When the lid of our vacuum manifold is lifted off, it is put down on the bench with 24 needles hanging from it. Four legs must keep those needle tips at least 10 mm off the surface.

Take the lid's underside and its centre as datum. The needles reach 27.5 mm down. The legs go at 116 mm either way along the lid and 58 mm either way across it, where the 15 mm polypropylene plate has M5 holes with 12.2 mm of full thread.

With the lid in use, the legs hang beside a glass chamber whose outer faces are 50 mm from the centre line. The lid can shift 1.2 mm sideways, and the legs must not touch the glass.

Lid and fittings weigh 5.2 N. Assume that someone drags it and one leg takes all of that sideways at its foot. Expect splashes of water, alcohols and acetonitrile at room temperature. We need 2,000 legs a year.

Length comes first: 27.5 mm of needle plus 10 mm of clearance asks for at least 37.5 mm. I make the leg 52 mm, which holds the tips 24.5 mm up.

The leg and its M5 stud are one piece, turned from black acetal rod. The rod's own 10 mm diameter serves as the outside, so only the ends are cut. It leaves 1.8 mm to the glass with the lid pushed fully over.

The weakest section is the 4 mm thread relief. Dragging puts 5.2 × 53 = 276 N mm on it, or 32 × 276 / (π × 4³) = 44 MPa if the shoulder gives no help. Acetal stands about 65 MPa. PP, at about 30, would depend on the shoulder.

The relief is 1.2 mm long and lets the shoulder seat flat on the lid. The stud is 11 mm long, so it stops 1.2 mm short of the end of the tapped thread and the shoulder always seats first. The foot has a 0.8 mm chamfer.

CAD program (OpenSCAD, mm):

```openscad
// Leg, drawn foot up. z = 0 is the shoulder, which seats on the lid's underside; x = y = 0 is the leg's own axis.

$fn = 96;

LEG_D = 10;
LEG_L = 52;
END_BREAK = 0.8;

// M5
STUD_D = 5;
STUD_PITCH = 0.8;
STUD_L = 11;
STUD_RELIEF = 1.2;
STUD_ROOT = STUD_D - 1.25 * STUD_PITCH;
STUD_LEAD = 0.625 * STUD_PITCH;

// Half section of a round piece from [diameter, height] pairs.
module section(points) {
    polygon([for (p = points) [p[0] / 2, p[1]]]);
}

module leg() {
    rotate_extrude()
        section([
            [0, -STUD_L],
            [STUD_ROOT, -STUD_L],
            [STUD_D, STUD_LEAD - STUD_L],
            [STUD_D, -STUD_RELIEF],
            [STUD_ROOT, -STUD_RELIEF],
            [STUD_ROOT, 0],
            [LEG_D, 0],
            [LEG_D, LEG_L - END_BREAK],
            [LEG_D - 2 * END_BREAK, LEG_L],
            [0, LEG_L]
        ]);
}

leg();
```
